This is the turning top of a drone's motor: it joins the magnet ring, the shaft and the propeller. The datum is the face on which the propeller's holder sits. Two M3 screws, 17 mm apart across the axis, enter 5.3 mm below it. The shaft is 8.03 mm where it is pressed in; its 11 mm head rests on the face, and a collar 10.4 mm across supports the bell 5.5 mm below. The magnet ring, 67 mm outside and 64 mm inside, has its upper edge 10 mm down. The fixed windings, between 19 and 28 mm from the axis, reach up to 10.5 mm below the face and need cooling air. At 4900 rpm the propeller lifts 43 N and takes 1.15 N m. We build 600 a year, for use in rain.

At 4900 rpm the shaft, magnets and propeller must share one axis. I turn the spigot, the inside and the shaft's bore in one chucking from 6061-T6, so those three are true to each other.

The hub is 26 mm across and 5.5 mm thick, enough for the press fit and for the two M3 threads. The torque loads each screw with 1.15 / 0.017 = 68 N, which is little. From the hub the roof slopes down to the rim and is about 2 mm thick. A spigot 2 mm deep, with 0.05 mm of play, centres the magnet ring for bonding.

Nine slots, 6 mm wide, run from 15.5 to 28.5 mm radius, right over the windings, and let air through. The spokes between them are at least 6.6 mm wide. Rain can enter there too, so whatever lies beneath must stand water. The assembled rotor is balanced afterwards.

The part in FreeCAD (millimetres):

```python
"""Bell. The datum, the face on which the propeller's holder sits, is at z = 38 and looks up. With shaft and magnet ring in, each rotor is balanced to G2.5 by dabs of epoxy putty inside the bell's rim and the ring's skirt; the putty is not drawn."""

import FreeCAD as App
import Part
from FreeCAD import Vector

SLIP = 0.05
MOTOR_D = 67
BALL_BEARING = (8, 16, 5)  # 688 with rubber seals: bore, outside, width
STATOR_D = 60
RING_Z = (9, 28)
RING_BORE = 64
BELL_RIM_Z, BELL_CEILING, BELL_BOSS_D, BELL_TOP, BELL_SPIGOT = 31, 32.5, 26, 38, 2
BELL_INSIDE = [(20, BELL_CEILING), (STATOR_D / 2, BELL_RIM_Z - 0.5), (STATOR_D / 2, RING_Z[1] - BELL_SPIGOT)]
BELL_OUTSIDE = [((RING_BORE - SLIP) / 2 - 0.4, RING_Z[1] - BELL_SPIGOT), ((RING_BORE - SLIP) / 2, RING_Z[1] - BELL_SPIGOT + 0.4), ((RING_BORE - SLIP) / 2, RING_Z[1]), (MOTOR_D / 2, RING_Z[1])]
BELL_ROOF = [(MOTOR_D / 2, BELL_RIM_Z), (MOTOR_D / 2 - 1.5, BELL_CEILING), (BELL_BOSS_D / 2, BELL_TOP - 2.5), (BELL_BOSS_D / 2, BELL_TOP)]
VENTS, VENT_W, VENT_R = 9, 6, (18.5, 25.5)
HOLDER_SCREW_Y = 8.5

HOLDER_SCREWS = [(0, -HOLDER_SCREW_Y), (0, HOLDER_SCREW_Y)]

# The shaft's bore and its top chamfer are part of the revolved profile
bore_r = BALL_BEARING[0] / 2
bore = [(bore_r + 0.5, BELL_TOP), (bore_r, BELL_TOP - 0.5), (bore_r, BELL_CEILING)]
profile = [Vector(x, 0, z) for x, z in BELL_INSIDE + BELL_OUTSIDE + BELL_ROOF + bore]
face = Part.Face(Part.makePolygon(profile + [profile[0]]))
bell = face.revolve(Vector(0, 0, 0), Vector(0, 0, 1), 360)

# Radial slot, with round ends centred on the two radii of VENT_R
r = VENT_W / 2
a = Vector(VENT_R[0], -r, BELL_TOP)
b = Vector(VENT_R[1], -r, BELL_TOP)
c = Vector(VENT_R[1], r, BELL_TOP)
d = Vector(VENT_R[0], r, BELL_TOP)
slot = Part.Wire([
    Part.LineSegment(a, b).toShape(),
    Part.Arc(b, Vector(VENT_R[1] + r, 0, BELL_TOP), c).toShape(),
    Part.LineSegment(c, d).toShape(),
    Part.Arc(d, Vector(VENT_R[0] - r, 0, BELL_TOP), a).toShape(),
])
vent = Part.Face(slot).extrude(Vector(0, 0, RING_Z[1] - BELL_TOP))
for i in range(VENTS):
    bell = bell.cut(vent.rotated(Vector(0, 0, 0), Vector(0, 0, 1), i * 360 / VENTS))

for x, y in HOLDER_SCREWS:
    bell = bell.cut(Part.makeCylinder(1.5, BELL_TOP + 1, Vector(x, y, 0)))

result = bell
Part.show(result)
```
